Design the foot that carries one end of a track girder. The girder is a steel tube, 120 mm square with 5 mm walls and 10 mm corner radii. Its foot sits under the tube, flush with the tube's end, on a steel sleeper 18 mm thick at the seat. The sleeper is 140 mm wide and takes the feet of two girders in line, whose tube ends stand 20 mm apart. Its milled seat is 190 mm long across the tube. Keep the tube no more than 30 mm above the seat.

A robot carriage runs overhead, on a rail 20 mm to one side of the tube's middle. One foot sees up to 5 kN down and 3 kN up. Girders must come off and go back to the same place, and the soles of both feet must be flat and level with each other once the girder is finished. We need 2,400 a year.

Two feet and a 20 mm gap share 140 mm of sleeper, so each foot is 60 mm long. It is sawn from S235 bar, which welds readily to the tube. The bar is 25 mm thick. After welding, 3 mm come off the sole with the whole girder on the mill, because welding pulls the feet out of plane. That leaves 22 mm.

Across the tube the foot is 186 mm, so 33 mm stand out on each side for the screws. One 11 mm hole a side takes an M10, 16 mm out from the tube's flank, which leaves room for the head beside the weld. The screws are 76 mm from the tube's middle and the rail is 20 mm off it, so uplift puts 3 × 96 / 152 = 1.9 kN on the nearer side: 1,900 × 16 = 30 N m on 60 × 22² / 6 = 4,840 mm³, or 6 MPa. Stiffness and flatness matter here, not strength.

A reamed 10 mm hole beside one screw takes a dowel. It is reamed after welding, in the same setting as the sole, because welding would shift it. With one dowel in each foot, the girder returns to its place and its direction.

CAD program (build123d, mm):

```python
"""Beam foot."""

from functools import cache
from types import SimpleNamespace as Sizes
from build123d import *

METRIC = {3: (0.5, 3.4, 6.5), 4: (0.7, 4.5, 8), 5: (0.8, 5.5, 10), 6: (1, 6.6, 11), 8: (1.25, 9, 14.5), 10: (1.5, 11, 18), 12: (1.75, 13.5, 20), 16: (2, 18, 32)}
STOCK = 3  # machining stock, unless a cut gives its own
BEAM_FOOT, FOOT_BAR, FOOT_SCREWS, FOOT_DOWEL = (60, 186, 22), 25, [(-13, -76), (-13, 76)], [(13, 76)]
X, Y, Z = Vector(1, 0, 0), Vector(0, 1, 0), Vector(0, 0, 1)
UP, DOWN = (Align.CENTER, Align.CENTER, Align.MIN), (Align.CENTER, Align.CENTER, Align.MAX)


def facing(way, x=0, y=0, z=0):
    """The plane through a point that looks along way. Its own x is the piece's x, or y where it looks along x."""
    return Plane((x, y, z), x_dir=Y if abs(way.X) > 0.9 else X, z_dir=way)


def noted(part, kind, plane, **sizes):
    """Keeps a machined feature's sizes with the piece, for its program."""
    vars(part).setdefault("cuts", []).append(Sizes(kind=kind, plane=plane, **sizes))


def finished(part):
    shape = part.part
    shape.cuts = vars(part).get("cuts", [])
    return shape


def spun(outline, plane=Plane.XY):
    """A solid of revolution about the plane's z from corners (r, z) or (r, z, fillet radius)."""
    with BuildSketch(Plane.XZ) as half:
        Polygon(*[corner[:2] for corner in outline], align=None)
        for r, z, radius in [corner for corner in outline if len(corner) == 3]:
            fillet(half.vertices().sort_by_distance((r, z, 0))[0], radius)
    return plane * Solid.revolve(half.sketch.face(), 360, Axis.Z)


def hollowed(plane, points, outline):
    cutter = spun(outline)
    add([plane * Pos(*point) * cutter for point in points], mode=Mode.SUBTRACT)


def face(part, plane, width, length, stock=STOCK):
    """Mills off what stands above the plane."""
    with Locations(plane):
        Box(width, length, stock + 1, align=UP, mode=Mode.SUBTRACT)
    noted(part, "face", plane, width=width, length=length, above=stock)


def drill(part, plane, points, d, depth, above=0, kind="drill", through=True):
    """Plain holes. kind: "drill", "ream", or "sink" for a flat-bottomed counterbore."""
    point = 0.3 * d if kind == "drill" and not through else 0
    hollowed(plane, points, [(0, -depth - point), (d / 2, -depth), (d / 2, above), (0, above)])
    noted(part, kind, plane, points=points, d=d, depth=depth, above=above, through=through)


@cache
def make_beam_foot():
    length, width, height = BEAM_FOOT
    with BuildPart() as part:
        with Locations((0, 0, height)):
            Box(length, width, FOOT_BAR, align=DOWN)
        sole = facing(-Z)
        face(part, sole, length + 3, width, stock=FOOT_BAR - height)
        drill(part, sole, FOOT_SCREWS, METRIC[10][1], height)
        drill(part, sole, [(x, -y) for x, y in FOOT_DOWEL], 10, height, kind="ream")
    return finished(part)


result = make_beam_foot()
```
